A lift trolley has two upright cheeks. A part across their front edges carries its fall catch and trips the limit switches.

Datum: the trolley's centre plane (x) and the catch pin's height (z), in mm.

- Cheeks: x = ±66 to ±74, z from −260 to +90.
- Catch pin, 25 mm: x −50. A caught fall puts 25 kN on it.
- M6 spring anchor: (3, −90). Cable with a 20 mm grommet: (28, −43).
- Welded on in front: catch stops at x 51 to 60, z +45 to +65 and −58 to −38; a switch shelf at x −32 to −8, z −62 to −56; a cable bracket at x 16 to 20, z −95 to −60.
- Limit switches, x 90 to 112, sense steel 3 mm behind them. They need edges at z −45 and +5. The mast's wall is at x 112.
- At the top of travel a yoke, x ±20, comes down to z +24 right in front.
- 200 a year.

Everything here lies in one plane, so one flat plate can hold it all. It is laser cut from 8 mm S235 and welded to both cheeks.

The catch sets the thickness. 25 kN on a 25 mm pin in 8 mm plate is a bearing pressure of 125 MPa. The pin's hole ends 3.5 mm from the cheek's inner face, so the load has a short way into the cheek.

The limit switches get a wing on the same plate, 50 mm high and reaching x = 106. It overlaps them by 16 mm and stays 6 mm off the mast. No separate flag has to be set.

The top edge is stepped. A notch from x = −26 to 30 stops at z = +21, 3 mm below the yoke. Left of it the plate rises to +33 above the pin, and right of it to +65 to back the upper catch stop. The lower edge, at −105, leaves room for bracket and spring anchor. Outside corners and notch have 3 mm radii.

The part in FreeCAD (millimetres):

```python
"""Trolley bar. Carries the catch; its wing is the limit switches' flag, and its notch clears the idler's yoke.

Here z is measured from the floor: the catch pin is at z = 655. The plate's back is at y = 0, and its front faces -y.
"""

import math

import FreeCAD as App
import Part
from FreeCAD import Vector

FRONT = Vector(0, -1, 0)

SMALL_WAY = 20
TROLLEY_X = 66
TROLLEY_Y = (-32, 98)
TROLLEY_T = 8
BAR_Y = TROLLEY_Y[0] - TROLLEY_T
LINK_Z = 686
FLAG_Z = (610, 660)
ROCKER = Vector(-50, BAR_Y - 3, 655)
ANCHOR_Z = (LINK_Z - 14, LINK_Z + 14)
CATCH_D = 25
CATCH_STOP_H = 20
CATCH_POSTS = [Vector(3, BAR_Y - 3 - TROLLEY_T, 657), Vector(3, BAR_Y, 565)]
BAR_WAY = Vector(28, BAR_Y, 612)


def outline(*corners, r):
    """A polygon with its corners rounded by r."""
    points = [Vector(x, 0, z) for x, z in corners]
    arcs = []
    for i, p in enumerate(points):
        a = (points[i - 1] - p).normalize()
        b = (points[(i + 1) % len(points)] - p).normalize()
        half = a.getAngle(b) / 2
        trim = r / math.tan(half)
        middle = p + (a + b).normalize() * (r / math.sin(half) - r)
        arcs.append((p + a * trim, middle, p + b * trim))
    edges = []
    for i, (start, middle, end) in enumerate(arcs):
        edges.append(Part.Arc(start, middle, end).toShape())
        edges.append(Part.LineSegment(end, arcs[(i + 1) % len(arcs)][0]).toShape())
    return Part.Face(Part.Wire(edges))


def holes(part, d, depth, *places):
    """Holes that reach depth to both sides of each place."""
    for place in places:
        part = part.cut(Part.makeCylinder(d / 2, 2 * depth, place - FRONT * depth, FRONT))
    return part


side, top = TROLLEY_X + TROLLEY_T, ANCHOR_Z[1] + CATCH_STOP_H
bar = outline((-side, 550), (side, 550), (side, FLAG_Z[0]), (106, FLAG_Z[0]), (106, FLAG_Z[1]), (side, FLAG_Z[1]), (side, top), (30, top), (30, 676), (-26, 676), (-26, 688), (-side, 688), r=3).extrude(FRONT * TROLLEY_T)
bar = holes(bar, CATCH_D, 100, ROCKER)
bar = holes(bar, 6, 100, CATCH_POSTS[1])
bar = holes(bar, SMALL_WAY, 100, BAR_WAY)

result = bar
Part.show(result)
```
